The wheel openings of a robot's thin plastic covers have raw cut edges. We need a trim for the half arch on the right of the wheel, as seen from outside. Each robot has two, so 400 a year.

Datum is the wheel's axis. The cover's edge is a quarter circle of 104 mm radius, then runs straight down to 33 mm below the axis; a skirt carries on below, down to 73 mm under the axis, but its edge keeps to the circle and runs in to 74 mm from the axis at its foot. The wall is flat, and the deck's top is 145 mm above the axis. The tyre has a 95 mm radius and stands 4.5 mm out of the wall. The cover ends 7 mm to the right of the axis, and the gap to the other half must stay open, because the chassis bends there. On one side of the robot this half arch sits on the chassis half without the wheel, which tilts up to 4 degrees either way about a hinge 80 mm to the right of the wheel's axis and 35 mm below it. Nothing may stand out more than 10 mm from the wall. Expect scuffs from rack legs.

Two hands at 400 a year each don't pay for moulds, so the trim is printed in PA12 powder, which is tough enough for scuffs. It has a flat back to bond to the wall.

It is a quarter ring from R103 to R137 with a straight leg that runs to 73 mm below the axis, so it lies over the skirt as well. It doesn't hide the skirt's own edge, which runs in up to 29 mm past the leg and needs its burr taken off. The inner edge overlaps the cover's cut by 1 mm, which hides it, and is 8 mm clear of the tyre on a level floor. Where the trim tilts against the wheel, 4 degrees about a hinge 87 mm from the axis shift it by 6.1 mm, and 1.9 mm is left.

At the inner edge it is 9 mm thick, so it stands further out than the tyre. From there it slopes down to 1.5 mm at the outer edge, and a rack leg slides over it instead of catching. The top end is cut off 7 mm from the axis, flush with the cover, which keeps the gap open.

The part in OpenSCAD (millimetres):

```openscad
// Right arch trim.

$fn = 360;

SPLIT = 7;  // half the gap over the axle, which the chassis hinge closes
SKIRT_Z = 22;
TRIM_R0 = 103;
TRIM_R1 = 137;
TRIM_T = 9;
TRIM_LAND = 1.5;
WHEEL_R = 95;
eps = 0.1;

module section() {
    polygon([
        [TRIM_R0, 0],
        [TRIM_R1, 0],
        [TRIM_R1, TRIM_LAND],
        [TRIM_R0 + 4, TRIM_T],
        [TRIM_R0, TRIM_T]
    ]);
}

module arch() {
    difference() {
        union() {
            rotate_extrude(angle = 90) section();
            rotate([90, 0, 0]) linear_extrude(WHEEL_R - SKIRT_Z) section();
        }
        translate([-eps, 0, -eps])
            cube([SPLIT + eps, TRIM_R1 + eps, TRIM_T + 2 * eps]);
    }
}

arch();
```
